Closes the service opening in the side of a cutting machine's housing, and carries the fan that cools the electronics.

Datum: middle of the opening, x along the side, z up; mm.

- Opening 286 x 148 in a flat, painted 1.5 sheet. Six M4 nuts sit in the sheet at x -150, 0 and 150, z ±81.
- Fan 80 square and 25 deep, inside, centred on x -12, z 18. Air bore 76, M4 threads on a 71.5 square. A filter of the same pattern sits outside.
- An earth wire ends inside at x 108, z -42, on an M4 stud pressed in flush.
- Push buttons beside the opening reach to x -172; a cut-out begins at x 165. The flat sheet ends at z 104, and screw heads below reach z -93.
- Dust and sparks outside. Opened by hand for fuses.
- 800 a year.

Nothing here needs a fold: the fan is light, and six screws hold the sheet against a flat side. It is therefore a plain 1.5 mm DC01 blank, laser cut and powder coated like the steel around it.

At 314 x 176 it laps the opening by 14 all round. The screws run along the middle of that lap, 7 from the hatch's edge, and the lap keeps dust from a straight way in. It stays clear of the buttons and the cut-out.

The 76 bore matches the fan's, so the sheet does not throttle the air. Four 4.5 holes let one set of screws clamp filter, hatch and fan together.

The stud's hole is 4.0, for pressing in. An earth of its own is needed because paint insulates the hatch from the housing. The stud's thread and the sheet round it inside are masked from the powder, so that the earth wire's lug connects to bare metal.

Corners have a 5 mm radius, and the outer edges are broken, since the hatch is handled at every service. The model leaves these edges sharp; the tumbler breaks them after cutting, before the stud goes in.

The model, in build123d:

```python
"""Hatch. Carries the fan, and opens the way to fuses, relay board, drivers and travel motor.

The origin is the machine carriage's, not the middle of the opening: that lies at x -18, z 92, in the housing's far side,
whose outer face is y 195. The hatch lies on that face, with its outside toward +y.
"""

from build123d import *

CLEARANCE = {3: 3.4, 4: 4.5, 5: 5.5, 6: 6.6, 8: 9}
STUD_D = 4
SHEET = 1.5
HOUSING_HALF = 195
FAN_AT = (-30, 110)
FAN_HOLES = 71.5
FAN_BORE = 76
HATCH_AT, HATCH_CUT, HATCH_LAP = (-18, 92), (286, 148), 14  # in the far side
HATCH_EARTH_AT = (90, 50)


def corners(half_x, half_y, at=(0, 0)):
    return [(at[0] + i * half_x, at[1] + j * half_y) for i in (-1, 1) for j in (-1, 1)]


def across(y):
    """The plane for side views (x, z) at that y; it faces the near side."""
    return Plane.XZ.offset(-y)


HATCH_SPOTS = [(HATCH_AT[0] + i * (HATCH_CUT[0] + HATCH_LAP) / 2, HATCH_AT[1] + j * (HATCH_CUT[1] + HATCH_LAP) / 2) for i in (-1, 0, 1) for j in (-1, 1)]

with BuildPart() as hatch:
    with BuildSketch(across(HOUSING_HALF + SHEET)):
        with Locations(HATCH_AT):
            RectangleRounded(*(size + 2 * HATCH_LAP for size in HATCH_CUT), 5)
        for spots, d in (([FAN_AT], FAN_BORE), (HATCH_SPOTS + corners(FAN_HOLES / 2, FAN_HOLES / 2, FAN_AT), CLEARANCE[4]), ([HATCH_EARTH_AT], STUD_D)):
            with Locations(*spots):
                Circle(d / 2, mode=Mode.SUBTRACT)
    extrude(amount=SHEET)

result = hatch.part
```
